You are designing a sprung door for the underside of a pool cleaner. It holds suction in, and lifts for leaves and gravel.

Datum: the hinge axis, level, 29.6 mm above the floor. The door hangs between two side walls, 97.8 mm apart, with 6.65 mm hinge holes. Ramps in the walls lead up to the holes and leave 99.8 mm between them at the holes' lower edge. Closed, it slopes down at 18 degrees toward the inlet, with its lip about 7 mm above the floor and 43 mm inward of the axis. It stops against an edge 8.6 to 11 mm outward of the axis, about 3.4 mm below it at the far side, and lifts 18 degrees.

A torsion spring closes it with 8 to 12 N mm. Its coil as fitted is 11.8 mm inside, 13.2 mm outside and 6.5 mm long; free of load it is 12.1 mm inside. It sits at one end of the axis, and must not fall off in handling.

It is fitted from below without tools, in sandy, chlorinated water. One in front, one behind: 100,000 a year.

Fitting without tools means that the door itself must flex, so it is a thin plate of polypropylene, moulded.

The plate is 1.6 mm thick and 96.8 mm wide. It lies 6.6 mm below the axis, the coil's outside radius, so the spring's leg rests flat on it. It runs 48 mm to the lip. A 10.5 mm tail on the other side of the hinge meets the fixed edge and stops the door.

Lugs at both ends carry 6.4 mm nibs, 102 mm over their ends, with sloped tops. Each must spring in by 1.1 mm to pass the ramp. Tilting the lugs that far bends the plate by about 17 degrees over its width: 0.8 × 0.297 / 96.8 = 0.25% strain.

The spring sits on a 9.6 mm arbor inside one lug. A 12.4 mm bead at its end is 0.3 mm larger than the inside of the free coil, which is pushed over it and stays on. The plate is open beneath the arbor, where the mould reaches through. Two slides form the nibs.

The model, in CadQuery:

```python
"""Flap, drawn with its plate level: x is the hinge axis, and y runs to the lip. The thin plate bows until the nibs spring into their holes in the side walls. The free spring is pushed over a bead, which keeps it on."""

import math
import cadquery as cq

DRAFT = 0.7
FINE_DRAFT = 0.55
FLAP_LENGTH = 48
FLAP_TAIL = 10.5
FLAP_HALF = 48.4
FLAP_WALL = 1.6
NIB_D = 6.4
NIB_END_X = 51
NIB_RAMP = 0.9
ARBOR_D, ARBOR_END_X, ARBOR_BEAD, FLAP_LUG_D = 9.6, 37.2, (12.4, 1.6), 11.8
COIL_OUTSIDE = 6.6


def polar(r, degrees):
    return (r * math.cos(math.radians(degrees)), r * math.sin(math.radians(degrees)))


def lean(height, draft=DRAFT):
    return abs(height) * math.tan(math.radians(draft))


def oblong(x0, x1, y0, y1, z):
    """A rectangle at height z, ready to extrude."""
    return cq.Workplane("XY", origin=((x0 + x1) / 2, (y0 + y1) / 2, z)).rect(abs(x1 - x0), abs(y1 - y0))


def turned(*points):
    """A profile of (x, radius) points, revolved about x."""
    return cq.Workplane("XY").polyline(points).close().revolve(360, (0, 0, 0), (1, 0, 0))


def bore(side, end_x):
    """The drafted hole in a nib, from its tip to end_x."""
    r = NIB_D / 2 - 1.4
    return turned(
        (side * NIB_END_X, 0),
        (side * NIB_END_X, r),
        (side * end_x, r - lean(NIB_END_X - end_x)),
        (side * end_x, 0),
    )


top, lug_x, lug_r, (bead_d, bead) = -COIL_OUTSIDE, FLAP_HALF - FLAP_WALL - 0.2, FLAP_LUG_D / 2, ARBOR_BEAD

plate = (
    oblong(-FLAP_HALF, FLAP_HALF, -FLAP_TAIL, FLAP_LENGTH, top)
    .extrude(-FLAP_WALL)
    .edges("|Z")
    .fillet(1.5)
)
# the mould reaches the arbor through here
window = oblong(
    -lug_x, 1 - ARBOR_END_X, -bead_d / 2 - 0.6, bead_d / 2 + 0.6, top + 1
).extrude(-FLAP_WALL - 2)
plate = plate.cut(window)

outline = (
    cq.Workplane("YZ")
    .circle(lug_r)
    .extrude(FLAP_HALF)
    .union(
        cq.Workplane("YZ")
        .polyline([(-lug_r - 0.3, top), (20, top), polar(lug_r - 0.05, 55), polar(lug_r - 0.05, 175)])
        .close()
        .extrude(FLAP_HALF)
    )
)
lug = oblong(lug_x, FLAP_HALF, -10, 25, top).extrude(ARBOR_D - top, taper=FINE_DRAFT).intersect(outline)

ramp = (
    cq.Workplane("XZ")
    .polyline([(NIB_END_X, 0), (NIB_END_X, NIB_D), (NIB_END_X - 2 * NIB_RAMP, NIB_D)])
    .close()
    .extrude(NIB_D, both=True)
)
nib = (
    cq.Workplane("YZ", origin=(lug_x + 1, 0, 0))
    .circle(NIB_D / 2)
    .extrude(NIB_END_X - lug_x - 1)
    .cut(ramp)
)
hinge = lug.union(nib)

# arbor of the spring
arbor = turned(
    (-ARBOR_END_X, 0),
    (-ARBOR_END_X, ARBOR_D / 2),
    (-ARBOR_END_X - bead + 0.5, bead_d / 2),
    (-ARBOR_END_X - bead, bead_d / 2),
    (-ARBOR_END_X - bead, ARBOR_D / 2),
    (-lug_x - 1, ARBOR_D / 2),
    (-lug_x - 1, 0),
)

result = (
    plate.union(hinge)
    .union(hinge.mirror("YZ"))
    .union(arbor)
    .cut(bore(1, lug_x + 0.8))
    .cut(bore(-1, ARBOR_END_X + 2))
)
```
